Cover for the rear of a five-barrel dart drum in a toy, 60,000 a year. Children must not be able to get at the springs behind it.

Datum is the drum's rear face, on the drum's axis. The ABS barrels end there on a 9.2 mm radius, 72 degrees apart, each 8.65 mm outside and 6.8 mm inside. In each stands a spring of 4.8 mm inside diameter, which presses on your part with 2.7 N at rest and 8.5 N when cocked. A striker inside the spring must be stopped after 14.5 mm of travel; its tail then ends 3 mm in front of the datum.

A drive stem 5.6 mm thick passes through the centre, and the 7 mm shoulder above it rests on your part's outer face. Behind the datum there is 1.8 mm of room up to a fixed boss. A fixed cam leaves a radius of 13.8 mm free.

With all barrels loaded, the springs push this cap off with 5 × 8.5 = 43 N. Screws would need room that isn't there, and a child could undo them. So the cap is ABS like the barrels and is welded to their ends. Those five rings offer about 110 mm², or 0.4 MPa.

It is a moulded disc 27 mm across, 0.3 mm inside the cam, and 1.4 mm thick, which leaves 0.4 mm to the fixed boss. A 5.9 mm hole clears the drive stem and still leaves a ring for its shoulder.

Five pegs, 3 mm long and 3.8 mm thick at the root, stand in the springs. They centre them, and their ends stop the strikers. Five shorter pegs fit the gaps between the barrels with less than 0.1 mm of play. They hold the disc in place while it is welded. All pegs taper toward their tips, so they leave the mould easily.

CAD program (FreeCAD, mm):

```python
"""Breech cap. It shuts the springs in. Five pegs stand in them, and five more locate it between the barrels.

The drum's rear face, the brief's datum, lies at z = BREECH_Z, and z points to the rear."""

import math

import FreeCAD as App
import Part
from FreeCAD import Vector

BARRELS = 5
TT_SHAFT = 5.4
BARREL_R = 9.2
BARREL_D = 8.6
BARREL_BEARINGS = [k * 360 / BARRELS - 90 for k in range(BARRELS)]
BREECH_Z, BREECH_T, BREECH_PEG, STRIKER_PEG_D = -66.2, 1.4, 3, 3.8


def polar(radius, bearing, z):
    angle = math.radians(bearing)
    return Vector(radius * math.cos(angle), radius * math.sin(angle), z)


cap = Part.makeCylinder(BARREL_R + BARREL_D / 2, BREECH_T, Vector(0, 0, BREECH_Z))
cap = cap.cut(Part.makeCylinder(TT_SHAFT / 2 + 0.25, BREECH_T + 2, Vector(0, 0, BREECH_Z - 1)))

pegs = []
for bearing in BARREL_BEARINGS:
    pegs.append(Part.makeCone(STRIKER_PEG_D / 2 - 0.3, STRIKER_PEG_D / 2, BREECH_PEG,
                              polar(BARREL_R, bearing, BREECH_Z - BREECH_PEG)))
    pegs.append(Part.makeCone(1.1, 1.5, 2,
                              polar(BARREL_R + 0.6, bearing + 180 / BARRELS, BREECH_Z - 2)))

result = cap.multiFuse(pegs).removeSplitter()
Part.show(result)
```
